Six rubber relief caps on a battery's ABS lid need a permanent cover that also stops them from blowing off. Datum: the lid's centre, x toward the terminals, with z = 0 on the recess floor.

- Recess: 129 x 89 mm, 1.5 mm deep, corners R1.75, centred on x = -8.25. The cover must finish flush.
- Sockets in its floor, 10.5 x 1.5 mm along x and 0.6 mm deep: at x = -63, -39, -15, 9, 33 with y = ±40, and x = -63, -26.5, 10, 46.5 with y = ±12.
- Caps: 9.6 mm across before they are stretched over their tubes, at x = 0 and ±42, y = ±23.25, crowns at z = -1.1. They may lift by 0.5 mm at most under the stop, must be free at rest, and need open space beside it to let gas out.
- Each cap stands in a round well 14 mm across. Tracks in the recess floor, 2 mm wide and 0.6 mm deep, lead the gas from the wells to a notch in the recess's edge at x = 0, y = 44.5, where it leaves past the cover's edge.
- Live blades hang 4.2 mm above the lid; the cover slides in beneath them.
- No loose fasteners. 500,000 a year.

The lid's own plastic welds to it most surely, so this is ABS, injection moulded through an edge gate. The plate is 128.5 x 88.5 x 1.5 mm: flush on top, with 0.25 mm of play all round. That gap stays unwelded, since gas must pass there.

Eighteen pegs, 10 x 1 x 0.6 mm, fit the sockets. Each has a pointed ridge 0.4 mm high and 9 mm long, which melts into the socket's floor under ultrasound. Separate short welds hold the plate without closing the gas path, as a continuous bead round the edge would.

Over each cap is a cross of two ribs, each 10 mm long, 1 mm wide and 0.7 mm high. It ends 0.4 mm above the crown, so the cap rests free and stays on, while its rubber can bulge in the four open quarters. With pegs and ridges the part is 2.5 mm thick, and passes under the blades with 1.7 mm to spare. The top edge is rounded to 0.3 mm.

CAD program (CadQuery, mm):

```python
"""Cover plate. Its underside is z = 0."""

import cadquery as cq

LID_DRAFT = 1
CELL_PITCH_Y = 46.5
COVER_R = 0.3
RECESS_L, RECESS_W, RECESS_X, RECESS_R = 129, 89, -8.25, 1.75
VALVE_PITCH = 42
COVER_T, COVER_PLAY = 1.5, 0.25
PEG_L, PEG_W, PEG_H, DIRECTOR = 10, 1, 0.6, 0.4
EDGE_PEG_X, EDGE_PEG_PITCH, INNER_PEG_PITCH = -15, (24, 80), (36.5, 24)
CROSS_L, CROSS_W, CROSS_H = 10, 1, 0.7
VALVES = cq.Workplane("XY").rarray(VALVE_PITCH, CELL_PITCH_Y, 3, 2)
PEGS = [
    cq.Workplane("XY", origin=(EDGE_PEG_X, 0, 0)).rarray(*EDGE_PEG_PITCH, 5, 2),
    cq.Workplane("XY", origin=(RECESS_X, 0, 0)).rarray(*INNER_PEG_PITCH, 4, 2),
]


def make_peg():
    """An oblong peg under the cover. Its energy director is drawn as moulded, and melts into the socket's floor."""
    director = (
        cq.Workplane("YZ")
        .polyline([(-DIRECTOR, -PEG_H), (0, -PEG_H - DIRECTOR), (DIRECTOR, -PEG_H)])
        .close()
        .extrude((PEG_L - PEG_W) / 2, both=True)
    )
    return cq.Workplane("XY").slot2D(PEG_L, PEG_W).extrude(-PEG_H, taper=LID_DRAFT).union(director)


peg = make_peg()
outline = (
    cq.Sketch()
    .rect(RECESS_L - 2 * COVER_PLAY, RECESS_W - 2 * COVER_PLAY)
    .vertices()
    .fillet(RECESS_R - COVER_PLAY)
)
cover = (
    cq.Workplane("XY", origin=(RECESS_X, 0, 0))
    .placeSketch(outline)
    .extrude(COVER_T, taper=LID_DRAFT)
    .faces(">Z")
    .edges()
    .fillet(COVER_R)
)
# A cross over each cap keeps it on its tube
for angle in (0, 90):
    cover = cover.union(VALVES.slot2D(CROSS_L, CROSS_W, angle).extrude(-CROSS_H))
# The pegs are welded ultrasonically, so far from the blades that the horn clears them; the edge stays open for gas
for places in PEGS:
    cover = cover.union(places.eachpoint(lambda at: peg.val().moved(at), useLocalCoordinates=True))

result = cover
```
